- Gives a pool cleaner's driven wheel its grip on wet plaster, tile or vinyl.
- Datum: the wheel's axis and the rim's middle plane.
- The rim is 186 mm across over its middle 4 mm, and falls to 184.4 mm at its edges, 10.2 mm each side.
- The rim's outer flank is flat from 80 to 92 mm radius. Its inner flank is a narrow edge at 90 to 92 mm, beside an open channel crossed by twelve thin ribs.
- The cleaner's body stands 14.5 mm inboard of the middle plane.
- Rolling diameter: about 190 mm.
- Turns at 30 rpm. A jam can put 1.3 N m on one wheel, and the whole 25 N cleaner may be set down on it.
- Owners replace it by hand.
- Chlorinated water, sun and sand; 180,000 a year.

The tyre has to hold by itself and still come off by hand, so it is a soft band with a lip down each flank. Polyether TPU suits it, because water doesn't break it down.

The bore is moulded at 182.3 mm, 2 % under the rim. With a modulus near 30 MPa that stretch presses on the rim with about 200 N in all. At a friction of 0.3 this holds roughly 6 N m, well above 1.3.

Tread and sides are about 2.8 mm thick, and the whole is 26 mm wide, which leaves 1.5 mm to the body. The lips reach in to 80 mm radius, so the tyre can't walk off sideways. To pass the rim they stretch 16 %, which TPU allows.

The same stretch lets the moulding strip off its core. The mould parts at the crown, which is slightly rounded. The tyre is moulded 188 mm across and grows to about 191 mm on the rim.

CAD program (CadQuery, mm):

```python
"""Tyre."""

import cadquery as cq

TYRE_R, TYRE_W, TYRE_LIP_R, TYRE_T = 94, 26, 80, 2.8
RIM_Z = TYRE_W / 2 - TYRE_T
RIM_R, RIM_LAND, TYRE_STRETCH = 93, 2, 0.02  # the tyre is moulded so much smaller than its rim

half, bore = TYRE_W / 2, RIM_R * (1 - TYRE_STRETCH)

shoulders = cq.selectors.BoxSelector((TYRE_R - 1.6, -half, -1), (TYRE_R - 0.6, half, 1))
bore_corners = cq.selectors.BoxSelector((bore - 1.1, -RIM_Z - 0.5, -1), (bore - 0.5, RIM_Z + 0.5, 1))

profile = (
    cq.Sketch()
    .polygon([
        (TYRE_LIP_R, -half),
        (TYRE_R - 1.1, 0.5 - half),
        (TYRE_R + 0.15, 0),
        (TYRE_R - 1.1, half - 0.5),
        (TYRE_LIP_R, half),
        (TYRE_LIP_R, RIM_Z),
        (bore - 0.8, RIM_Z),
        (bore, RIM_LAND),
        (bore, -RIM_LAND),
        (bore - 0.8, -RIM_Z),
        (TYRE_LIP_R, -RIM_Z),
        (TYRE_LIP_R, -half),
    ])
    .vertices(shoulders).fillet(2.6).reset()
    .vertices(bore_corners).fillet(0.9).reset()
    .vertices(">Y or <Y").fillet(0.8).reset()
    .vertices(">X").fillet(50).reset()
)

result = cq.Workplane("XZ").placeSketch(profile).revolve(360, (0, 0, 0), (0, 1, 0))
```
